Wanted: a five-inch propeller that turns anticlockwise seen from above and lifts 16 N at 30,000 rpm on no more than 0.17 N m.

It drops over a 5 mm stud onto an 11 mm seat. The stud stands 13.6 mm above that seat, and a flange lock nut 5.8 mm high, 11.2 mm across its flange, must be fully on the thread. The motor's bell lies 1.2 mm below the seat, out to a radius of 14.25 mm. The nearest fixed part at blade height is 67.4 mm from the axis, and the arm's bending and play can take up to 1.9 mm of that.

Pilots hit branches and the ground with it, and change it at the field. Our presses fill no rigid wall under 1 mm. The yearly need is 24,000, before spares.

Polycarbonate, injection moulded: it bends a long way before it breaks, and one shot makes hub and blades.

A 129.5 mm diameter leaves 2.6 mm to the nearest part, more than the 1.9 mm the arm can use up. Three blades share the thrust. They are steep at the root and flatten outward, because the tip moves faster. At 45 mm radius the pitch is 2 pi x 45 x 3.8 / 10.8 = 100 mm.

Blades thin from 2.75 mm near the root to 1.2 mm at the tip, with 1.1 mm round edges so that the mould fills. Those blunt edges cost some efficiency. A blade of about 1.1 g, centred 30 mm out, pulls with 330 N; over some 20 mm² of root that is 17 MPa, to which bending adds. Thrust and overspeed remain to be tested.

The hub is 7 mm high, so hub and nut take 12.8 of the stud's 13.6 mm. Three pockets underneath keep its walls thin and even.

The model, in FreeCAD:

```python
"""Anticlockwise propeller."""

import math
import FreeCAD as App
import Part
from FreeCAD import Vector

HUB_D, HUB_H, HUB_BORE, BLADES = 13, 7, 5.1, 3
CAMBER = 0.16
BLADE_EDGE = 1.1  # polycarbonate fills no wall under 1 mm, so edges and tips are no thinner
HUB_POCKET = (4.5, 1.6, 4.8)  # radius, width and depth of the three pockets under the hub
BLADE = [(3, 5.2, -5.2, 5.2, 1.3, 4.4), (6, 4.5, -4.7, 5.5, 1.1, 3.6), (10, 4.6, -4.8, 6, 0.9, 2.75), (16, 5.5, -5.6, 6.2, 0.8, 2.15), (25, 6.7, -6.1, 6.1, 0.7, 1.75),
         (35, 6.7, -5.8, 5.7, 0.8, 1.55), (45, 5.7, -5.1, 5, 1.2, 1.4), (54, 3.6, -4.3, 4.2, 1.8, 1.3),
         (59, 1.7, -4, 3.6, 2.1, 1.25), (62.5, -0.6, -4, 3.1, 2.3, 1.2), (64.6, -2.4, -4.3, 2.7, 2.4, 1.2)]
DRAFT = math.tan(math.radians(1))
ORIGIN, UP = Vector(0, 0, 0), Vector(0, 0, 1)


def blade_line(row, hand, share, lift=0):
    """A point of a blade's cambered middle line, share of the way from the leading edge, raised by lift."""
    r, lead, trail, high, low, thick = row
    camber = CAMBER * (lead - trail) * share * (1 - share)
    return Vector(r, hand * (lead + (trail - lead) * share), high + (low - high) * share + camber + lift)


def spline(points, shares):
    curve = Part.BSplineCurve()
    curve.interpolate(Points=points, Parameters=shares)
    return curve.toShape()


def blade_section(row, hand):
    """An aerofoil, thickest at a third of the chord, with round edges."""
    shares, swell = (0, 0.12, 0.33, 0.65, 1), (0, 0.68, 1, 0.6, 0)
    r, lead, trail, high, low, thick = row
    edges = [BLADE_EDGE * math.hypot(1, (high - low) / (lead - trail) + CAMBER * (2 * s - 1)) for s in shares]
    upper, lower = ([blade_line(row, hand, s, way * (edge + f * (thick - edge)) / 2) for s, f, edge in zip(shares, swell, edges)] for way in (1, -1))
    nose, tail = (Part.Arc(upper[k], (upper[k] + lower[k]) * 0.5 + Vector(0, way * hand * BLADE_EDGE / 3, 0), lower[k]).toShape() for k, way in ((0, 1), (-1, -1)))
    return Part.Wire([spline(upper, shares), tail, spline(lower, shares), nose])


hand = 1

blade = Part.makeLoft([blade_section(row, hand) for row in BLADE], True, False, False, 8)
turns = [k * 360 / BLADES for k in range(BLADES)]

hub = Part.makeCone(HUB_D / 2 + HUB_H * DRAFT, HUB_D / 2, HUB_H)
hub = hub.makeFillet(0.6, [e for e in hub.Edges if e.CenterOfMass.z > HUB_H - 0.01])
propeller = hub.multiFuse([blade.rotated(ORIGIN, UP, turn) for turn in turns]).removeSplitter()
propeller = propeller.cut(Part.makeCone(HUB_BORE / 2 + 0.6 * HUB_H * DRAFT, HUB_BORE / 2, HUB_H))  # standard 5 mm propeller bore

# an arc-shaped pocket with round ends, narrowing upwards
radius, wide, deep = HUB_POCKET
bottom, top = wide / 2, wide / 2 - deep * DRAFT
profile = Part.Face(Part.makePolygon([
    Vector(radius - bottom, 0, 0), Vector(radius + bottom, 0, 0),
    Vector(radius + top, 0, deep), Vector(radius - top, 0, deep), Vector(radius - bottom, 0, 0)]))
end = Part.makeCone(bottom, top, deep, Vector(radius, 0, 0), UP, 180)
pocket = profile.revolve(ORIGIN, UP, 60).multiFuse([
    end.rotated(Vector(radius, 0, 0), UP, 180),
    end.rotated(ORIGIN, UP, 60)]).removeSplitter()
for turn in turns:
    propeller = propeller.cut(pocket.rotated(ORIGIN, UP, 30 + turn))

result = propeller
Part.show(result)
```
